House the circuit board that switches a robot's spray pumps. The place is a wet bay under the liquid tank: spray, condensation and washing water all get there.

Take the middle of the footprint on the deck as the origin. The deck has M4 threads at x = ±104, y = ±28. The board is 110 x 64 mm, with four holes at ±50 and ±27 for 2.9 mm tapping screws. Three pump leads leave at one end and three supply and signal leads at the other, each group through an M32 cable gland with a nut 36 mm across flats. The top is closed by a flat sheet on a ring of 3 mm foam, which seals when squeezed to 2 mm. The air inside must be able to breathe through a 12 mm stick-on membrane. There is room for 280 x 104 mm, 90 high, but only 96 of width right at the deck. Make five a year.

The rule I set is that no screw hole may reach the inside. That puts screw lugs outside the walls and blind posts within, a shape that suits printing in nylon powder, and five a year pay for no mould. Paint seals the pores.

The box is 180 x 80 x 66 mm with 3 mm walls. Inside, the board leaves 32 mm at each end for gland and nut. The 32.4 mm gland holes sit 40 mm up, so that the nuts clear floor and rim. The floor runs out 21 mm past both ends as feet for the deck screws.

The board stands on posts 8 mm above the floor, out of any condensation; their holes stop inside the plastic. The rim widens to 5 mm to seat the foam. Six lugs along the sides take the lid's screws, and a 2 mm high stop on each sets the foam's squeeze, however hard someone tightens. A 4 mm hole in one long side goes behind the membrane.

CAD program (build123d, mm):

```python
"""Board box."""

import math
from build123d import *

UP = (0, 0, 1)
RIGHT = (0, 1, 0)
SIDES = (-1, 1)
STANDING = (Align.CENTER, Align.CENTER, Align.MIN)
HANGING = (Align.CENTER, Align.CENTER, Align.MAX)
CLEAR = {3: 3.4, 4: 4.5, 5: 5.5, 6: 6.6, 8: 9}  # clearance holes by thread
BAY_GLAND_D = 32
BOX_L = 180
BOX_W = 80
BOX_H = 66
BOX_WALL = 3
BOX_PORT_UP = 40
BOSS_H = 8
BOX_RIM = 2
BOX_LUG_D = 8
BOX_FOOT = 21
BOX_GASKET_GAP = 2
BOX_SCREWS = [(end * (BOX_L / 2 + BOX_FOOT - 7), side * 28) for end in SIDES for side in SIDES]
BOX_LID_SCREWS = [(k * (BOX_L / 2 - 12), side * (BOX_W / 2 + BOX_RIM + BOX_LUG_D / 2)) for k in (-1, 0, 1) for side in SIDES]
BREATHER_HOLE = 4
SPRAYER_HOLES = [(u, v) for u in (-50, 50) for v in (-27, 27)]


def at(x, y, z, axis=UP, along=None):
    """A place whose z points along axis."""
    return Plane((x, y, z), x_dir=along, z_dir=axis).location


def drill(places, diameter, depth):
    """Holes that run down from each place."""
    with Locations(*places):
        Cylinder(diameter / 2, depth, align=HANGING, mode=Mode.SUBTRACT)


def holes(points, diameter):
    """Round holes in the sketch at hand."""
    with Locations(*points):
        Circle(diameter / 2, mode=Mode.SUBTRACT)


def box_ring(out):
    """From the board box's inside to so far beyond its wall."""
    with BuildSketch() as band:
        RectangleRounded(BOX_L + 2 * out, BOX_W + 2 * out, 6 + out)
        RectangleRounded(BOX_L - 2 * BOX_WALL, BOX_W - 2 * BOX_WALL, 6 - BOX_WALL, mode=Mode.SUBTRACT)
    return band.sketch


BOX_PORTS = [at(end * BOX_L / 2, 0, BOX_PORT_UP, (end, 0, 0), (0, end, 0)) for end in SIDES]
BREATHER = at(0, BOX_WALL - BOX_W / 2, BOX_PORT_UP, RIGHT)

# Sealed: no screw hole reaches its inside, and the lid stops on the lugs when the gasket is squeezed by a third
with BuildPart() as box:
    with BuildSketch():
        RectangleRounded(BOX_L + 2 * BOX_FOOT, BOX_W, 6)
        holes(BOX_SCREWS, CLEAR[4])
    extrude(amount=BOX_WALL)
    extrude(box_ring(0), amount=BOX_H)
    extrude(Plane.XY.offset(BOX_H) * box_ring(BOX_RIM), amount=-BOX_WALL)
    with Locations(*[(x, y - math.copysign(BOX_RIM, y), BOX_H) for x, y in BOX_LID_SCREWS]):
        Box(BOX_LUG_D, BOX_LUG_D + 2 * BOX_RIM, 10, align=HANGING)
    with Locations(*[(x, y, BOX_H) for x, y in BOX_LID_SCREWS]):
        Cylinder(BOX_LUG_D / 2 - 0.5, BOX_GASKET_GAP, align=STANDING)
    with Locations(*SPRAYER_HOLES):
        Cylinder(3.5, BOX_WALL + BOSS_H, align=STANDING)
    drill([(x, y, BOX_WALL + BOSS_H) for x, y in SPRAYER_HOLES], 2.3, BOSS_H + 0.5)
    drill([(x, y, BOX_H + BOX_GASKET_GAP) for x, y in BOX_LID_SCREWS], 2.3, BOX_GASKET_GAP + 10)
    drill(BOX_PORTS, BAY_GLAND_D + 0.4, BOX_WALL)
    drill([BREATHER], BREATHER_HOLE, BOX_WALL)

result = box.part
```
